Two parallel link plates, each 10 mm thick, swing as one in a gripper. Pins at their ends hold them 49.4 mm apart. Between the pins they need bracing so that they cannot rack against each other; this part does that.

It stands square between the inner faces, at a 5.5 mm hole in each plate. At one of the places both holes are counterbored 3 mm deep from outside, to sink the screws' heads. At another a moving carrier passes 7 mm from the hole's axis. Pins and roller axle carry the working load, so the brace sees only clamping and racking. There is some oil and there are dry chips. One gripper uses three of them, which makes 360 a year.

A plain round bar is enough, since it carries only clamping and racking. I turn it from free-cutting 11SMnPb30, which machines quickly and takes a clean thread.

The length matters most: 49.4 mm, the same as the gap set by the pins. A longer bar would spread the plates, a shorter one would pull them in.

At 10 mm diameter it stays 2 mm clear of the passing carrier and leaves 2.5 mm of wall round an M5 thread. Both ends are tapped for 10 mm of engagement, twice the screw's diameter. An M5×20 through the 10 mm plate uses all of it. Where the counterbore leaves 7 mm of plate, an M5×16 goes in 9 mm, which is enough; an M5×20 would need 13 mm there and jam in the 11.5 mm thread before it clamped. The ends are square, with a 0.5 mm chamfer.

The part in build123d (millimetres):

```python
"""Thumb tie."""

import math
from typing import NamedTuple
from build123d import *

PITCH = {2: 0.4, 3: 0.5, 4: 0.7, 5: 0.8, 6: 1, 8: 1.25, 10: 1.5, 12: 1.75}
CLEARANCE = {2: 2.4, 3: 3.4, 4: 4.5, 5: 5.5, 6: 6.6, 8: 9, 10: 11}
LEAD_IN = 0.5
THUMB_W = 45
TIE_D = 10
WASHER_T = 2
END_PLAY = 0.2
UP = (0, 0, 1)
DOWN = (0, 0, -1)


def span(width):
    """The distance between the two plates that straddle a carrier of this width."""
    return width + 2 * (WASHER_T + END_PLAY)


def half_section(corners):
    """Half of a turned section on the XZ plane, from corners (radius, z) or (radius, z, chamfer)."""
    points = []
    for before, corner, after in zip(corners[-1:] + corners, corners, corners[1:] + corners[:1]):
        here = Vector(*corner[:2])
        points += [here + (Vector(*other[:2]) - here).normalized() * corner[2] for other in (before, after)] if len(corner) > 2 else [here]
    with BuildSketch(Plane.XZ) as sketch:
        with BuildLine():
            Polyline(*points, close=True)
        make_face()
    return sketch.sketch


class HoleRow(NamedTuple):
    """Holes of one kind and size; way points out of their mouths."""
    kind: str
    d: float
    depth: float
    through: bool
    mouths: list
    way: tuple
    pitch: float = 0


def sink(row, wall):
    """Cuts a row of holes, whose wall is given as (radius, depth) from the mouth inward; the floor is flat unless the wall ends on the axis."""
    floor = [(0, -wall[-1][1])] if wall[-1][0] else []
    cutter = Solid.revolve(half_section([(0, 0), *((r, -depth) for r, depth in wall), *floor]).face(), 360, Axis.Z)
    with Locations(*(Plane(mouth, z_dir=row.way) for mouth in row.mouths)):
        add(cutter, mode=Mode.SUBTRACT)


def counterbored(mouths, way, d, depth):
    sink(HoleRow("counterbore", d, depth, False, mouths, way), [(d / 2, 0), (d / 2, depth)])


def tapped(mouths, way, m, depth, through=False, pitch=None):
    """depth: the wall of a through hole, or how far the screw goes into a blind one."""
    pitch = pitch or PITCH[m]
    if not through:
        depth = math.ceil(2 * depth + 3 * pitch) / 2
    core = [] if through else [((m - pitch) / 2, depth), ((m - pitch) / 2, depth + 2 * pitch)]
    sink(HoleRow("tap", m, depth, through, mouths, way, pitch), [(m / 2, 0), (m / 2, depth), *core])


def make_stud(d, length, m, engaged, relief=0):
    """A round bar along z from 0, tapped at both ends; each thread may begin behind a relief."""
    with BuildPart() as part:
        revolve(half_section([(0, 0), (d / 2, 0, LEAD_IN), (d / 2, length, LEAD_IN), (0, length)]), Axis.Z)
        for z, way in ((length, UP), (0, DOWN)):
            tapped([(0, 0, z)], way, m, relief + engaged)
            if relief:
                counterbored([(0, 0, z)], way, CLEARANCE[m], relief)
    return part.part


width = THUMB_W

result = make_stud(TIE_D, span(width), 5, 10)
```
